Design a folding propeller blade for a 122 kg farm drone. Two of these make one rotor, which turns anticlockwise seen from above. The rotor lifts 299 N at 1,900 rpm in hover and 518 N at 2,500 rpm.

The blade swings on a pivot 47 mm from the rotor's axis. A phosphor-bronze bush sits in the blade there: 16 mm outside, 12.2 mm bore, 14 mm long, with a groove 2 mm wide and 0.5 mm deep round its middle. Between the hub's plates, 14 mm of height is left for the blade. Friction washers of 34 mm cover it above and below. A stop block's flat face stands 18.2 mm from the pivot, toward the rotor's axis.

The next rotor, of equal size, has its axis 1,461 mm away. Rain, grit, fertiliser. Blades are wearing parts and must be cheap: 8,000 a year.

Low hover power wants the longest blade that clears the next rotor. Its tip is 662 mm from the pivot, so the rotor is 1,418 mm across and 43 mm remain between discs.

At 8,000 a year I mould it in a part-aromatic polyamide with 50% glass, PA66+PA6I/6T-GF50, round the bush, whose groove keys it. The chord is widest, 96 mm, about 170 mm out. Pitch falls from 18° to 8° toward the faster tip, and thickness from 5 to 3 mm.

The eye is 36 mm across, so it turns just clear of the stop block, and 14 mm high. So thick a root would freeze with voids inside. Four narrow flutes therefore run along its underside from the outer part of the eye into the thin blade. Round the rest of the pivot the underside, which lift stretches, stays whole; eight 3.2 mm holes core the eye from above, under the washer.

In the cheaper PA6-GF30 I estimate 46 MPa in the root at full thrust and 96 in the eye. Damp, it breaks near 105. That is a reserve of only 1.1, and heat and repeated flights eat into it: too little for a blade that can fly off. I want 1.5. The material I chose breaks near 220 when damp.

It is also three times as stiff, so the blade takes more of the lift in bending, and 15% heavier. The blade weighs 280 g and pulls at its pivot with 6.0 kN instead of 5.3; I ask the hub's designer to count on that. Of the 96 MPa in the eye, at least 19 is pull, which becomes 22. The other 77 is bending, which grows at most with the square root of stiffness over pull: 77 × √(3 / 1.15) = 124. Together that is 146 MPa, a reserve of 1.5. The root stays below 75 MPa.

PA66 with 40% carbon fibre would be lighter, but it is four times as stiff as PA6-GF30 and breaks near 200 when damp. By the same sum the eye could see 19 + 77 × 2 = 173 MPa, a reserve of only 1.2.

Heat and repeated flights eat into the 1.5 too, so fatigue tests still decide whether the blade can stay.

The part in build123d (millimetres):

```python
"""Blade CCW. Moulded in PA66+PA6I/6T with 50% glass."""

import math
from functools import cache
from build123d import *

DRAFT = 1.0
SIDES = (-1, 1)
BLADE_EYE = 36
BLADE_ROOT = 14
BLADE_SLEEVE = 12
BLADE_START, BLADE_STEP = 6, 41
BLADE_ROWS = [(16.5, -16.5, 0, 12.4), (21, -23, 3, 11), (25, -44, 12, 6.4), (27, -62, 17, 5), (28, -68, 18, 5), (28, -67, 17, 5), (27, -65, 16, 5), (26, -62, 15, 4.5), (25, -58, 14, 4.5),
              (24, -54, 12.5, 4.5), (23, -50, 11.5, 4), (22, -46, 11, 4), (21, -42, 10, 4), (20, -38, 9.5, 3.5), (19, -34, 9, 3.5), (18, -30, 8.5, 3), (17, -26, 8, 3)]
FLUTE_W, FLUTE_FLOOR = (2.6, 4.2), 3.2
BLADE_FLUTES = [([(8.5, 10.5), (19, 11), (47, 13.6), (96, 14.5)], 2.6), ([(10.5, 3.7), (19, 3.7), (47, 4.7), (108, 6)], 1.2),
                ([(10.5, -3.7), (19, -3.7), (47, -4.3), (112, -3.5)], -0.6), ([(8.5, -10.5), (19, -11), (47, -13.4), (106, -12.5)], -2.6)]
BLADE_BUSH, BLADE_BUSH_GROOVE = 16, (2, 0.5)  # a bronze bush is moulded into the eye; width and depth of the groove that keys it
EYE_CORE, EYE_CORE_RING = (3.2, 10), (13.2, 8, 32)  # cored holes in the eye's top: diameter and depth; radius, count and angle between them


def outline(points, r=0):
    """A closed outline. A third number in a corner is its own radius."""
    if sum(a[0] * b[1] - a[1] * b[0] for a, b in zip(points, [*points[1:], points[0]])) < 0:
        points = points[::-1]
    face = Face(Wire.make_polygon([(p[0], p[1], 0) for p in points]))
    for p in points:
        if radius := p[2] if len(p) > 2 else r:
            face = face.fillet_2d(radius, [face.vertices().sort_by_distance((p[0], p[1], 0))[0]])
    return face


def disc(d, u=0, v=0):
    return Face(Wire.make_circle(d / 2, Plane((u, v, 0))))


def polar(r, angle):
    return r * math.cos(math.radians(angle)), r * math.sin(math.radians(angle))


def boss(axis, a, b, sketch, draft=0, at=Location(), mode=Mode.ADD):
    """Extrudes sketches from a to b along an axis, narrowing by draft. They lie in (y, z), (x, z) or (x, y)."""
    plane = {"x": Plane.YZ.offset(a), "y": Plane.XZ.offset(-a), "z": Plane.XY.offset(a)}[axis]
    faces = [at * plane.location * f for f in (sketch if isinstance(sketch, list) else [sketch])]
    return extrude(faces if (b > a) != (axis == "y") else [-f for f in faces], abs(b - a), taper=draft, mode=mode)


def room(axis, a, b, sketch, draft=0):
    """The same extrusion as a solid of its own: what a core or slide keeps free."""
    return boss(axis, a, b, sketch, draft, mode=Mode.PRIVATE)


def turned(profile, at=Location(), mode=Mode.ADD):
    """Revolves corners (r, z) about the z axis of a place."""
    return revolve(at * Plane.XZ.location * outline(profile), Axis(at), mode=mode)


UP = (0, 0, 1)


def blade_section(number):
    """Upper and lower curve of a section, each from the leading to the trailing edge. The full root blends into the aerofoil."""
    x, (lead, trail, pitch, thick) = BLADE_START + number * BLADE_STEP, BLADE_ROWS[number]
    blend, curves = min(number / 2, 1), []
    for side in (1, -1):
        points = []
        for k in range(13):
            t = (1 - math.cos(math.pi * k / 12)) / 2
            half = thick / 2 * max(4 * t * (1 - t), 0) ** (0.25 + 0.25 * blend) * (1 + blend * (0.4 - 0.8 * t))
            camber = 0.16 * max(blend, 0.5) * (lead - trail) * t * (1 - t)
            points.append(Vector(x, lead + (trail - lead) * t, (0.25 - t) * (lead - trail) * math.tan(math.radians(pitch)) + camber + side * half))
        curves.append(Edge.make_spline(points, parameters=list(range(13))))
    return curves


BLADE_BORE = BLADE_SLEEVE + 0.2


def blade_eye():
    return room("z", 0, BLADE_ROOT / 2, disc(BLADE_EYE), DRAFT) + room("z", 0, -BLADE_ROOT / 2, disc(BLADE_EYE), DRAFT)


@cache
def make_blade_bush():
    inner, outer, half, (width, depth) = BLADE_BORE / 2, BLADE_BUSH / 2, BLADE_ROOT / 2, BLADE_BUSH_GROOVE
    with BuildPart() as bush:
        turned([(inner, -half), (outer, -half), (outer, -width / 2), (outer - depth, -width / 2), (outer - depth, width / 2), (outer, width / 2), (outer, half), (inner, half)])
    return bush.part


def eye_cores():
    """Behind the pivot the eye is cored from above, under the washer. Its underside, which the lift stretches, stays whole."""
    (d, depth), (r, count, step) = EYE_CORE, EYE_CORE_RING
    return room("z", BLADE_ROOT / 2, BLADE_ROOT / 2 - depth, [disc(d, *polar(r, 180 + step * (k - (count - 1) / 2))) for k in range(count)], DRAFT).solids()


def blade_flutes():
    """Narrow flutes keep the thick root free of voids. They run with the load, from the eye out into the thin blade."""
    def plan(path, z):
        line, taper = [Vector(p) for p in path], (z + BLADE_ROOT) * math.tan(math.radians(0.8))
        across = [(b - a).normalized().cross(Vector(UP)) * (FLUTE_W[p.X > BLADE_EYE] / 2 - taper) for a, p, b in zip([line[0], *line], line, [*line[1:], line[-1]])]
        left, right = ([tuple(p + n * s)[:2] for p, n in zip(line, across)] for s in SIDES)
        for side in (left, right):
            side[0], side[-1] = (*side[0], 1.1 - taper), (*side[-1], 1.8 - taper)
        return Pos(0, 0, z) * outline(left + right[::-1])

    return [loft([plan(path, z) for z in (-BLADE_ROOT, BLADE_ROOT / 2)], ruled=True, mode=Mode.PRIVATE).solid()
            .split(Plane((0, 0, FLUTE_FLOOR), z_dir=(FLUTE_FLOOR - floor, 0, path[-1][0])), Keep.BOTTOM) for path, floor in BLADE_FLUTES]


@cache
def make_blade_ccw():
    bush = make_blade_bush()
    with BuildPart() as blade:
        loft([Face(Wire(blade_section(k))) for k in range(len(BLADE_ROWS))])
        add(blade_eye())
        add([*blade_flutes(), *eye_cores(), bush], mode=Mode.SUBTRACT)
        Hole(BLADE_BORE / 2)
    return blade.part


result = make_blade_ccw()
```
